This body guides a 32 mm piston, holds air at 1.0 MPa (1.5 MPa at proof) and bolts a small cylinder to a machine; 50,000 are needed a year. Measured from its front face, a 33.9 mm cover rests on a step at 4.3 mm behind a 34 x 1.2 retaining ring, and a 34.4 mm cover rests on a step at 50.8 mm, with a rim that spreads to 35.6 mm and ends 2.7 mm behind the step; each passes on up to 2 kN. Two G1/8 ports on one side must reach the barrel near 10 and 46 mm, both ends take M6 screws on a 34 mm square and let M4 socket screws through, and two switches slide along the outside: one 4.5 mm wide with a 3.4 mm neck, beside the ports, and one 6 mm wide, on the other sides, clamped by a hook whose 1.1 mm thick jaw reaches 2.5 mm past its flank and grips under a lip.

The outline and the switch grooves run the full length, so the section is extruded in 6063-T6 and only ends, bore, ports and holes are machined. The bore is hard anodised and polished for the seals.

The section is 44 mm square. The wide channels are 3 mm deep and leave 3 mm of barrel wall: 1.5 x 16 / 3 = 8 MPa at proof. A rib rises to 28 mm from the axis, since a 10.2 mm deep port sunk from the 22 mm flat would break into the bore. Its root also gives the inner lips of two narrow grooves with 3.7 mm necks.

The body ends 3.7 mm behind the rear step, which leaves 1 mm of lip outside the spread rim. The front lip is 1.5 mm. Feed holes of 2.3 mm at 9.9 and 46.2 mm join ports and barrel. Counterbores 8.2 mm wide and 5.5 mm deep sink the M4 heads, with the M6 thread below them.

The part in CadQuery (millimetres):

```python
"""Body."""

import math
import cadquery as cq

BORE = 32
SQUARE, BODY_L = 44, 54.5
HALF = SQUARE / 2
CORNER_D, CORNER_R = 59.2, 1.5
PROFILE_R, EDGE_BREAK = 0.4, 0.25
RIB_TOP, RIB_W, RIB_SLOPE = 28, 14.6, 21
CHANNEL_MOUTH, CHANNEL_W, CHANNEL_DEPTH, LIP_T, FIN_T = 16.4, 19.5, 3, 1.6, 1.6
CHANNEL_ANGLES = (90, 180, 270)
GROOVE_ANGLE, GROOVE_FLOOR, GROOVE_SHOULDER, GROOVE_W, GROOVE_NECK = 25, 19.4, 23.6, 5, 3.7
BOLT_SQUARE, BOLT_THREAD, BOLT_DRILL = 34, 6, 5
COUNTERBORE_D, COUNTERBORE_DEPTH = 8.2, 5.5
TAP_LEAD = 2  # pitches of a bottoming tap that run on past the full thread
BOLT_PITCH, BOLT_MOUTH = 1, 6.6
BOLT_THREAD_DEPTH = 14  # of full thread
BOLT_TAP_DEPTH = BOLT_THREAD_DEPTH + TAP_LEAD * BOLT_PITCH
PORT_THREAD, PORT_PITCH, PORT_DRILL, PORT_MOUTH = 9.728, 0.907, 8.8, 10.6
PORT_FROM_END = 9
PORT_PLACES = (PORT_FROM_END, BODY_L - PORT_FROM_END)
PORT_THREAD_DEPTH, PORT_DEPTH, FEED_D = 7.4, 10.2, 2.3  # full thread, floor, feed hole
PORT_TAP_LEAD = 1.5  # pitches of a form E tap, whose short lead keeps the port's floor away from the front cover's seat
PORT_TAP_DEPTH = PORT_THREAD_DEPTH + PORT_TAP_LEAD * PORT_PITCH
FEED_SHIFTS = (0.9, 0.7)  # rearward, so that each feed hole lies between its cover's O-ring and the piston's seal, even while a bumper gives
FEED_PLACES = [port + shift for port, shift in zip(PORT_PLACES, FEED_SHIFTS)]
BARREL_D = BORE + 0.04  # the middle of H8 once the hard anodising has grown into it
LEAD_IN, LEAD_ANGLE = 0.5, 20
LEAD_L = LEAD_IN / math.tan(math.radians(LEAD_ANGLE))
SEAT_D, RING_GROOVE_D, RING_GROOVE_W, RING_LIP = 34, 35.7, 1.35, 1.5
FRONT_SEAT_DEPTH = 4.3
REAR_SEAT_D, REAR_GROOVE_W, REAR_LIP, REAR_SEAT_DEPTH = 34.5, 1.7, 1, 3.7
CHAMFER = 0.3


def extrusion():
    """The extrusion: port rib, three wide channels and two narrow grooves."""
    rib_root = RIB_W / 2 + (RIB_TOP - HALF) * math.tan(math.radians(RIB_SLOPE))
    neck = GROOVE_SHOULDER + (GROOVE_W - GROOVE_NECK) / 2
    floor, lip = HALF - CHANNEL_DEPTH, HALF - LIP_T
    groove = [(GROOVE_FLOOR, GROOVE_W / 2), (GROOVE_SHOULDER, GROOVE_W / 2), (neck, GROOVE_NECK / 2), (RIB_TOP, GROOVE_NECK / 2)]

    rib = (
        cq.Workplane("XY")
        .polyline([(HALF, -rib_root), (RIB_TOP, -RIB_W / 2), (RIB_TOP, RIB_W / 2), (HALF, rib_root)])
        .close()
        .extrude(BODY_L)
    )
    profile = (
        cq.Workplane("XY")
        .box(SQUARE, SQUARE, BODY_L, centered=(True, True, False))
        .intersect(cq.Workplane("XY").circle(CORNER_D / 2).extrude(BODY_L))
        .edges("|Z")
        .fillet(CORNER_R)
        .union(rib)
    )

    start = cq.Workplane("XY", origin=(floor, 0, 0))
    along = (False, True, False)
    channel = (
        start.box(CHANNEL_DEPTH, CHANNEL_MOUTH, BODY_L, centered=along)
        .union(start.box(lip - floor, CHANNEL_W, BODY_L, centered=along))
        .cut(start.box(CHANNEL_DEPTH, FIN_T, BODY_L, centered=along))
    )
    for angle in CHANNEL_ANGLES:
        profile = profile.cut(channel.rotate((0, 0, 0), (0, 0, 1), angle))

    narrow = (
        cq.Workplane("XY")
        .polyline([(r, -t) for r, t in groove] + groove[::-1])
        .close()
        .extrude(BODY_L)
    )
    for angle in (GROOVE_ANGLE, -GROOVE_ANGLE):
        profile = profile.cut(narrow.rotate((0, 0, 0), (0, 0, 1), angle))

    return (
        profile.edges("|Z")
        .filter(lambda e: min(abs(e.Center().x), abs(e.Center().y)) < BOLT_SQUARE / 2)
        .fillet(PROFILE_R)
    )


def cover_seat(d, lip, groove_w, depth):
    """(radius, depth from the end face) of a cover's seat: mouth, groove, shoulder, and the cone into the barrel."""
    seat, barrel, groove = d / 2, BARREL_D / 2, RING_GROOVE_D / 2
    return [(seat + CHAMFER, 0), (seat, CHAMFER), (seat, lip), (groove, lip), (groove, lip + groove_w), (seat, lip + groove_w),
            (seat, depth), (barrel + LEAD_IN, depth), (barrel, depth + LEAD_L)]


body = extrusion().faces("|Z").edges().chamfer(EDGE_BREAK)

# bore, with a cover seat at each end
front = cover_seat(SEAT_D, RING_LIP, RING_GROOVE_W, FRONT_SEAT_DEPTH)
rear = [(r, BODY_L - depth) for r, depth in reversed(cover_seat(REAR_SEAT_D, REAR_LIP, REAR_GROOVE_W, REAR_SEAT_DEPTH))]
bore = (
    cq.Workplane("XZ")
    .polyline([(0, 0), *front, *rear, (0, BODY_L)])
    .close()
    .revolve(360, (0, 0), (0, 1))
)
body = body.cut(bore)

# mounting holes, alike from both ends
for end in (cq.Workplane("YX"), cq.Workplane("XY", origin=(0, 0, BODY_L))):
    body = (
        body.copyWorkplane(end)
        .rarray(BOLT_SQUARE, BOLT_SQUARE, 2, 2)
        .cskHole(COUNTERBORE_D, COUNTERBORE_D + 2 * EDGE_BREAK, 90, COUNTERBORE_DEPTH)
        .copyWorkplane(end.workplane(offset=-COUNTERBORE_DEPTH))
        .rarray(BOLT_SQUARE, BOLT_SQUARE, 2, 2)
        .cskHole(BOLT_THREAD, BOLT_MOUTH, 90, BOLT_TAP_DEPTH - COUNTERBORE_DEPTH)
    )
body = (
    body.copyWorkplane(cq.Workplane("XY", origin=(0, 0, BODY_L)))
    .rarray(BOLT_SQUARE, BOLT_SQUARE, 2, 2)
    .hole(BOLT_DRILL)
)

# ports, each with a feed hole into its chamber
ports = [(0, z) for z in PORT_PLACES]
feeds = [(0, z) for z in FEED_PLACES]
body = (
    body.copyWorkplane(cq.Workplane("YZ", origin=(RIB_TOP, 0, 0)))
    .pushPoints(ports)
    .cskHole(PORT_THREAD, PORT_MOUTH, 90, PORT_TAP_DEPTH)
    .pushPoints(ports)
    .hole(PORT_DRILL, PORT_DEPTH)
    .pushPoints(feeds)
    .hole(FEED_D, RIB_TOP)
)

result = body
```
